Under a refrigerator, a heated pan evaporates the meltwater. Design what holds it there.

Take the middle of the pan's underside as datum, y rearward. The pan is 300 mm wide, 180 mm long front to rear and 45 mm high. It stands on two feet, 10 mm in diameter and 4 mm long, at x = ±120. Staff draw it out to the rear for cleaning, without tools, and it must not creep out when the cabinet is rolled about. Above is the cabinet's flat bottom, 1.5 mm galvanised steel, 152 mm over the floor. The drain's mouth hangs 6 mm below that bottom, over the pan at x = -26, y = 76, and must stay clear of the rim while the pan is lifted.

Full, the pan weighs under 3 kg. Its heater draws 100 W, and mop water splashes the area. Leave as much floor clearance as you can. Quantity: 1,200 a year.

A channel hung under the bottom is enough: a floor, two walls and two 22 mm flanges, welded to the cabinet. It is 1.5 mm galvanised steel, which stands heat and splashes, laser cut and folded.

The pan's feet drop into two 11 mm holes, so rolling the cabinet cannot shake it out. To remove it, lift it just over 4 mm and draw it rearward; front and rear are open. The channel is 320 mm wide outside, which leaves 8.5 mm beside the pan.

The height follows from the lift. The floor lies 62 mm below the cabinet. Less the 45 mm pan and the drain's 6 mm, 11 mm stays free above the rim, enough to lift the feet out. The cradle's underside is then 88.5 mm above the floor.

It is 150 mm long and ends 30 mm short of the pan's rear edge, which leaves something to grip.

The part in CadQuery (millimetres):

```python
"""Pan cradle. Welded under the bottom. The pan's feet drop into it; lifted, the pan draws out to the rear."""

import cadquery as cq

PLATE = 1.5
PAN_W = 300
PAN_L = 180
CRADLE_H = 62

PAN_FEET = [(s * (PAN_W / 2 - 30), 0) for s in (-1, 1)]

WALL = (PAN_W + 20) / 2  # outside of the side walls
FLANGE = WALL + 22


def mirrored(half):
    return half + [(-u, v) for u, v in reversed(half)]


# A channel that hangs from two flanges
side = [
    (WALL - PLATE, 0),
    (WALL - PLATE, CRADLE_H),
    (FLANGE, CRADLE_H),
    (FLANGE, CRADLE_H - PLATE),
    (WALL, CRADLE_H - PLATE),
    (WALL, -PLATE),
]


def at_bend(edge):
    return abs(edge.Center().x) < WALL + PLATE / 2


def inside(edge):
    return -PLATE / 2 < edge.Center().z < CRADLE_H - PLATE / 2


cradle = (
    cq.Workplane("XZ", origin=(0, -15, 0))
    .polyline(mirrored(side))
    .close()
    .extrude((PAN_L - 30) / 2, both=True)
)

# The inside radius of each bend is one thickness
cradle = cradle.edges("|Y").filter(lambda e: at_bend(e) and inside(e)).fillet(PLATE)
cradle = cradle.edges("|Y").filter(lambda e: at_bend(e) and not inside(e)).fillet(2 * PLATE)

feet = cq.Workplane("XY", origin=(0, 0, -8)).pushPoints(PAN_FEET).circle(11 / 2).extrude(9)

result = cradle.cut(feet)
```
